If the steering control of our tow tractor fails, something solid has to stop the wheel fork. This part does that, one for each direction, so 240 a year.

It hangs under a 20 mm bed plate whose underside is 495 mm above the floor. An M12 × 40 screw comes from above, through a 13.5 mm hole, 190 mm from the steering axis and 105° round from the fork's straight-ahead dog. The dog is 40 mm wide, reaches to radius 198 mm and sweeps past between 434 and 452 mm above the floor. It must be caught at 95°, and never before 92°, where a switch acts.

The steering drive can push with 250 Nm. Nothing may hang lower than 425 mm above the floor.

Contact at 95° sets the diameter. From the dog's middle to the post's middle there are 105°, so 10° are left for half the dog and half the post: 190 × sin 10° = 33 mm. With 20 mm for the dog, a 25 mm post fits.

At 61 mm long it ends level with the dog's underside, so it meets the dog's full thickness but for the 1 mm chamfer on its lower edge. The push is 250 / 0.19 = 1.3 kN, 52 mm below the plate: 68 Nm. Round the M12 thread, this bends the post by 47 MPa, which S235 bears easily. To keep the upper face from tipping, the screw needs 68 / 0.012 = 5.7 kN of preload, and an M12 gives several times that.

It is turned from bar, tapped 24 mm deep for the screw's 20 mm, and parted off. A round post needs no alignment when it is screwed on.

CAD program (CadQuery, mm):

```python
"""Stop post. It hangs down from z = 0, its upper face, which bears on the bed plate 495 mm above the floor."""

import math
import cadquery as cq

BED_Z = 495
TABLE_Z = 434
POST_D = 25
PITCH = {3: 0.5, 4: 0.7, 5: 0.8, 6: 1, 8: 1.25, 10: 1.5, 12: 1.75, 16: 2}
TAP_DRILL = {3: 2.5, 4: 3.3, 5: 4.2, 6: 5, 8: 6.8, 10: 8.5, 12: 10.2, 16: 14}


def tan(a):
    return math.tan(math.radians(a))


def tapped(d, depth):
    """Blind tapped hole below z = 0; the tap drill goes three pitches deeper."""
    core, floor = TAP_DRILL[d] / 2, depth + 3 * PITCH[d]
    return turned([
        (0, 0),
        (d / 2, 0),
        (d / 2, -depth),
        (core, -depth),
        (core, -floor),
        (0, -floor - core / tan(59)),
    ])


def turned(profile):
    """Revolves (radius, z) corners about z."""
    return cq.Workplane("XZ").polyline(profile).close().revolve(360, (0, 0, 0), (0, 1, 0))


POST_L = BED_Z - TABLE_Z


def stop_post_profile():
    r = POST_D / 2
    return [(0, -POST_L), (r - 1, -POST_L), (r, 1 - POST_L), (r, -0.5), (r - 0.5, 0), (0, 0)]


post = turned(stop_post_profile()).cut(tapped(12, 24))

result = post
```
